- Ends the outward stroke of a spindle by meeting the back of a gearbox.
- Spindle tail: M6 x 1 stud, 9.5 mm long, relieved to 4.7 mm over the first 2 mm from its shoulder. Two flats, a quarter turn apart and 2.4 mm from the axis, cover the last 7 mm.
- Gearbox boss: 16.4 mm across, with an 11.8 mm mouth round the spindle.
- The part travels along a 36 mm motor whose axis lies 23.5 mm below the spindle's and must never touch it. Beside the motor, the spindle's tail can drop by 0.1 mm.
- One flat or the other faces sideways, square to the line to the motor, as the installer chooses.
- Stop load: 800 N.
- It must come off again for a change of spindle.
- 5,000 a year; dry rooms.

Only 23.5 − 18 = 5.5 mm separates the spindle's axis from the motor. A round stop wide enough for the boss would hit the can, so this one is a flat block, broad side to the motor.

- At 9.4 mm thick it clears the motor by 0.8 mm, or 0.7 mm with the tail dropped.
- At 16.4 mm wide it spans the 11.8 mm mouth and lands on the boss at both sides.
- It is die-cast in zinc, with the die parting at half its length and 1.5° of draft each way.
- The M6 thread runs right through its 10.2 mm length, with a 7.4 mm countersink at the outer end.
- An M4 set screw enters from the narrow side, 5.2 mm from the shoulder, and stands on whichever flat is chosen. That keeps the block flat to the motor and lets it come off.

The model, in build123d:

```python
"""Stop block."""

from build123d import *

STUD_D = 6
BLOCK_W, BLOCK_T, BLOCK_L, BLOCK_MOUTH_D, BLOCK_EDGE = 16.4, 9.4, 10.2, 7.4, 1
FITTING_DRAFT = 1.5
SET_SCREW_D = 4
SET_SCREW_AT = 5.2
UP = (Align.CENTER, Align.CENTER, Align.MIN)


def half_section(*corners):
    """The section of a round piece, from corners (diameter, z)."""
    with BuildSketch(Plane.XZ) as section:
        Polygon(*[(d / 2, z) for d, z in corners], align=None)
    return section.sketch


def round_body(*steps):
    """A solid about z through steps (diameter, z): a boss, a core, a drilled and chamfered hole."""
    ends = [(0, z) for d, z in (steps[-1], steps[0]) if d]
    with BuildPart() as body:
        revolve(half_section(*steps, *ends), Axis.Z)
    return body.part


def block_blank():
    """The stop block as cast, z = 0 at its shoulder; the die parts at half its length."""
    with BuildPart() as block:
        with BuildSketch(Plane.XY.offset(BLOCK_L / 2)):
            RectangleRounded(BLOCK_T, BLOCK_W, 1.4)
        extrude(amount=BLOCK_L / 2, taper=FITTING_DRAFT)
        fillet(block.edges().group_by(Axis.Z)[-1], BLOCK_EDGE)
        mirror(about=Plane.XY.offset(BLOCK_L / 2))
    return block.part


with BuildPart() as block:
    add(block_blank())
    add(round_body((STUD_D, 0), (STUD_D, BLOCK_L - (BLOCK_MOUTH_D - STUD_D) / 2), (BLOCK_MOUTH_D, BLOCK_L)), mode=Mode.SUBTRACT)
    with Locations(Location((0, 0, SET_SCREW_AT), (-90, 0, 0))):
        Cylinder(SET_SCREW_D / 2, BLOCK_W, align=UP, mode=Mode.SUBTRACT)

result = block.part
```
